Design the link between the two motors of a drone's camera and lamp mount. Datum: the point where the axes cross; x aft, y right, z up.

The pan motor's turning face looks down at z = 42. The tilt motor's fixed face looks left at y = -29. Both motors are 28 mm across, with three M2.5 threads on an 18 mm circle. Cables leave the tilt motor's hollow shaft on the left and must reach the pan motor's 5 mm bore.

The lamp head is 48 mm wide and turns below the pan motor, centred on the pan axis; with its tilt motor it weighs about 110 g. Pan must stop at ±70 degrees against a fixed 3 mm screw that hangs down to z = 45, 18 mm ahead of the pan axis. Tilt must stop at 30 degrees up, on the head's flat crown 20 mm above the axis, and at 100 degrees down, on a fin on its tail; with the head level, the fin's top is 3.2 mm above the axis and ends 35.6 mm aft of it. Both can be met between y = 4 and 10. Peak torque is 0.06 N m. Outdoors; 60 a year.

One arm is enough. The head's weight, about 31 mm from the cheek, bends the top corner by 33 N mm per g; on a 17 x 5 mm section that is under 0.5 MPa. A second arm would add weight to swing and another bearing.

With lugs, a nub and a cable groove on different faces, it suits printing in PA12 powder, with the layers running round the corner. Top and cheek are 5 mm thick, with a 7 mm gusset between them.

Two lugs, 5 mm thick and 8 mm high, stand on the top at 18 mm radius, placed to touch the screw at ±70 degrees. A round-ended nub below, 11.5 mm ahead of the axis, meets crown and fin.

Screw heads sink into pockets that leave 2.5 mm under them. A round recess, 0.8 mm deep, takes a cover over those in the cheek. The cables climb in a 4 mm groove on the cheek's inner face.

CAD program (CadQuery, mm):

```python
"""Yoke. Hangs on the pan motor and carries the tilt motor on its cheek; two lugs above stop the pan, a nub below the tilt."""

import math
import cadquery as cq

M3 = 3
M25_CLEAR = 2.9
ARM_Z = 115
PLATE_T = 2
CLAMP_H = 15
UPPER_Z = ARM_Z + CLAMP_H
TOP_Z = UPPER_Z + PLATE_T
POST_L = 16
DECK_Z = TOP_Z + POST_L
DAMPER_GAP = 13
TILT_Z = 76
GIMBAL_PLATE_Z = DECK_Z - DAMPER_GAP - PLATE_T
GM_D = 28
GM_H = 15
GM_BORE = 5
GM_PCD = 18
YOKE_T, CHEEK_Y = 5, -29
YOKE_TOP = GIMBAL_PLATE_Z - GM_H - TILT_Z
CHEEK = [(-14, YOKE_TOP), (3, YOKE_TOP), (17, 19), (17, 3), (6, -21), (-14, -14)]
CHEEK_COVER_D, CHEEK_COVER_T, CHEEK_EDGE = 24.5, 0.8, 1
HEAD_H = 40
HEAD_MOTOR_WALL = 2.5
LAP_PLAY = 0.3
PAN_STOP, TILT_STOPS = 70, (-100, 30)
PAN_PIN_R, PAN_LUG_D, PAN_LUG_H = 18, 5, 8  # a screw in the plate, and the two lugs that meet it
NUB_X = -11.5
NUB_Y = (4, 10)
NUB_D = 5


def turned(point, degrees):
    """A point of the plan, turned about the origin."""
    c, s = math.cos(math.radians(degrees)), math.sin(math.radians(degrees))
    return point[0] * c - point[1] * s, point[0] * s + point[1] * c


GM_SCREWS = [turned((GM_PCD / 2, 0), 60 + 120 * k) for k in range(3)]
NUB_Z = ((HEAD_H + NUB_D) / 2 - NUB_X * math.sin(math.radians(TILT_STOPS[1]))) / math.cos(math.radians(TILT_STOPS[1]))
PAN_LUGS = [turned((-PAN_PIN_R, 0), side * (PAN_STOP + 2 * math.degrees(math.asin((M3 + PAN_LUG_D) / 4 / PAN_PIN_R)))) for side in (-1, 1)]

outside = cq.Workplane("XZ", origin=(0, CHEEK_Y - YOKE_T, 0))
inside = cq.Workplane("XZ", origin=(0, CHEEK_Y, 0))
top = cq.Workplane("XY", origin=(0, 0, YOKE_TOP))
underside = cq.Workplane("XY", origin=(0, 0, YOKE_TOP - YOKE_T))

cheek = (
    outside.polyline(CHEEK).close().extrude(-YOKE_T)
    .edges("|Y and (not >Z)").fillet(4)
    .faces("<Y").edges().chamfer(CHEEK_EDGE)
    .copyWorkplane(outside).pushPoints(GM_SCREWS)
    .cboreHole(M25_CLEAR, 5.2, YOKE_T - HEAD_MOTOR_WALL, depth=YOKE_T)
    .copyWorkplane(outside).circle(CHEEK_COVER_D / 2 + LAP_PLAY).cutBlind(-CHEEK_COVER_T)
    .copyWorkplane(inside).pushPoints([(0, 12)]).slot2D(30, 4, 90).cutBlind(3.2)  # cable groove
)

plate = top.circle(GM_D / 2).extrude(-YOKE_T).union(
    top.polyline([(CHEEK[0][0], 0), (CHEEK[0][0], CHEEK_Y), (CHEEK[1][0], CHEEK_Y), (GM_D / 2 - 1, -4)])
    .close().extrude(-YOKE_T)
)
for x, y in PAN_LUGS:
    plate = plate.union(
        top.pushPoints([(x / 2, y / 2)])
        .slot2D(PAN_PIN_R + PAN_LUG_D + 2, PAN_LUG_D + 2, math.degrees(math.atan2(y, x)))
        .extrude(-YOKE_T)
    )
plate = (
    plate
    .copyWorkplane(top).circle((GM_BORE + 1) / 2).cutBlind(-YOKE_T)
    .copyWorkplane(top).pushPoints(GM_SCREWS).circle(M25_CLEAR / 2).cutBlind(-YOKE_T)
    .copyWorkplane(underside).pushPoints(GM_SCREWS).circle(5.2 / 2).cutBlind(YOKE_T - HEAD_MOTOR_WALL)
)

lugs = top.pushPoints(PAN_LUGS).circle(PAN_LUG_D / 2).extrude(PAN_LUG_H)

nub_plane = cq.Workplane("XZ", origin=(0, NUB_Y[0], 0))
nub = (
    nub_plane.pushPoints([(NUB_X, NUB_Z)]).circle(NUB_D / 2).extrude(NUB_Y[0] - NUB_Y[1])
    .union(
        nub_plane.pushPoints([(NUB_X, NUB_Z)])
        .rect(NUB_D - 1, YOKE_TOP - NUB_Z, centered=(True, False))
        .extrude(NUB_Y[0] - NUB_Y[1])
    )
)

gusset = (
    cq.Workplane("YZ", origin=(CHEEK[0][0], 0, 0))
    .polyline([(CHEEK_Y, YOKE_TOP - YOKE_T), (CHEEK_Y + 7, YOKE_TOP - YOKE_T), (CHEEK_Y, YOKE_TOP - YOKE_T - 7)])
    .close().extrude(10)
)

result = cheek.union(plate).union(lugs).union(nub).union(gusset)
```
